To reduce a pump's flow, a hydraulic piston pushes one arm of its tilting plate through a bronze shoe with an 11 mm ball, which must stay attached and receive oil. The piston slides on a fixed, oil-fed stem of 23.97 mm diameter and 32 mm length that stands on a collar with a 26 mm flat face; the ball's centre is 44 mm from that face at full flow, where the piston must stop against it, and 62 mm at zero flow. At the stop the opposing side presses with up to 3.8 kN, the oil inside could reach 315 bar, and at 14 bar the piston must still overcome 508 N. A barrel of 42 mm radius turns with its axis 57 mm from the stem's, in oil at 80 °C; 3,000 pistons are needed a year.

The piston is a cup that slides over the stem, so guide, cylinder and stop share one short length. Its 24 mm bore gives 452 mm². At 14 bar that is 633 N against the 508 N required.

The turning barrel leaves 15 mm from the stem's axis. An outside diameter of 28 mm keeps 1 mm clear of it and gives a 2 mm wall. Even with 315 bar inside, the wall sees only 31.5 x 12 / 2 = 189 MPa.

The cup is 44 mm long from the ball's centre, so its open rim lands on the collar exactly at full flow. The chamfered rim touches on about 40 mm², and 3.8 kN makes some 95 MPa there. At zero flow 14 mm of the stem is still inside.

At the front a thin rim is closed over the shoe's ball, and a 4 mm hole feeds it. The piston is turned from case-hardening steel, for a hard bore and stop around a tough core. The front rim is only 0.9 mm thick at its edge and is closed after hardening, so it must be masked from carburising: with a hard case it would crack.

The model, in FreeCAD:

```python
"""Control piston."""

from math import sqrt
import FreeCAD as App
import Part
from FreeCAD import Vector

BORE_D = 14.5
PISTON_D = BORE_D - 0.03
OIL_D = 4
SOCKET_D = 11.06
SOCKET_RIM = 2.3
CONTROL_D = 28
CONTROL_BORE = 24
CONTROL_FLOOR = 11
CONTROL_L = 44


def half_section(points):
    """The points (diameter, z) of a lathe section, on the XZ plane."""
    return [Vector(d / 2, 0, z) for d, z in points]


def chord(r, z):
    return 2 * sqrt(r * r - z * z)


SOCKET_FLOOR = chord(SOCKET_D / 2, OIL_D / 2) / 2
SOCKET = [(OIL_D, SOCKET_FLOOR), (chord(SOCKET_D / 2, SOCKET_RIM), -SOCKET_RIM)]
RIM = [(SOCKET_D + 0.8, -SOCKET_RIM), (SOCKET_D + 2, 0), (PISTON_D, 3)]  # closed over the shoe's ball
CONTROL_PISTON = RIM + [(PISTON_D, 4), (CONTROL_D, 9), (CONTROL_D, CONTROL_L - 0.5), (CONTROL_D - 1, CONTROL_L)]
CONTROL_CUP = [(CONTROL_BORE + 1, CONTROL_L), (CONTROL_BORE, CONTROL_L - 0.5), (CONTROL_BORE, CONTROL_FLOOR), (OIL_D, CONTROL_FLOOR)]

# from the socket's rim round the outside and the cup to the socket's floor, and back along the ball
points = half_section([SOCKET[1]] + CONTROL_PISTON + CONTROL_CUP + [SOCKET[0]])
ball = Part.Arc(points[-1], Vector(SOCKET_D / 2, 0, 0), points[0]).toShape()
profile = Part.Wire(Part.makePolygon(points).Edges + [ball])

result = Part.Face(profile).revolve(Vector(0, 0, 0), Vector(0, 0, 1), 360)
Part.show(result)
```
